A person found by a search rover calls for help with a push button, which needs a housing on top of the rover's platform. The platform is 6 mm thick and has a row of 3.2 mm holes at 18.5 mm pitch, 6 mm in from its rear edge. Of these nine, the housing may use the second, third and fourth from the left; the others lie over the frame's rails or are taken up by the computer and its leads. It must not stand out past that edge. The button has a 7 mm threaded neck, 5 mm long, with a nut 10 mm across flats. Its body is 9.5 mm in diameter and reaches 15 mm below the panel with its tags, where two wires leave. Equipment stands in front of the housing, so it should be closed on that side. Expect a press of 60 N, straight down. Ten a year.

A small bridge carries the press straight down into the platform. Its top is 2 mm thick, which the button's neck passes with room for the nut. The opening below is 12 mm wide, and beside the button's hole 6.1 mm of the top is left. Each side takes 30 N on a lever of about 3.2 mm: at most 24 MPa, which PETG stands.

The pod is 22 mm high. That leaves 5 mm between the button's tags and the platform for the wires, which come out at the open rear. The front is closed by a 2 mm wall, which also stiffens the legs. These spread from 16 mm at the top to 29 mm at the base.

Feet 5 mm thick reach the holes on either side of a middle one, 37 mm apart, for M3 screws with nuts below. The rear face ends level with the platform's edge. It is printed solid in PETG on its closed front, so no support is needed and the press runs along the layers.

The model, in CadQuery:

```python
"""Button pod. A bridge over three holes of the deck's rear row, closed toward the front."""

import cadquery as cq

M3_CLEAR = 3.4
RAIL_Y = 74
DECK_MARGIN = 6
DECK_ROW = 9
ROW_Y = [-RAIL_Y + k * 2 * RAIL_Y / (DECK_ROW - 1) for k in range(DECK_ROW)]
POD_FRONT = 7.6
POD_H = 22
POD_TOP_W = 16
POD_BASE_W = 28
POD_WALL = 2
POD_FOOT, POD_FOOT_T = ROW_Y[1] - ROW_Y[0], 5
BUTTON_D = 7

top, base = POD_TOP_W / 2, POD_BASE_W / 2
depth = POD_FRONT + DECK_MARGIN

foot = (
    cq.Workplane("YZ", origin=(-POD_FRONT, 0, POD_FOOT_T / 2))
    .rect(2 * POD_FOOT + 9, POD_FOOT_T)
    .extrude(depth)
)
cavity = (
    cq.Workplane("YZ", origin=(POD_WALL - POD_FRONT, 0, 0))
    .polyline([
        (POD_WALL - base, 0),
        (base - POD_WALL, 0),
        (top - POD_WALL, POD_H - POD_WALL),
        (POD_WALL - top, POD_H - POD_WALL),
    ])
    .close()
    .extrude(depth)
)
pod = (
    cq.Workplane("YZ", origin=(-POD_FRONT, 0, 0))
    .polyline([(-base - 0.5, 0), (base + 0.5, 0), (top, POD_H), (-top, POD_H)])
    .close()
    .extrude(depth)
    .faces(">Z")
    .edges("|X")
    .fillet(2)
    .union(foot)
    .cut(cavity)
)
button_hole = cq.Workplane("XY").circle((BUTTON_D + 0.5) / 2).extrude(POD_H)
screw_holes = (
    cq.Workplane("XY")
    .pushPoints([(0, -POD_FOOT), (0, POD_FOOT)])
    .circle(M3_CLEAR / 2)
    .extrude(POD_FOOT_T)
)

result = pod.cut(button_hole).cut(screw_holes)
```
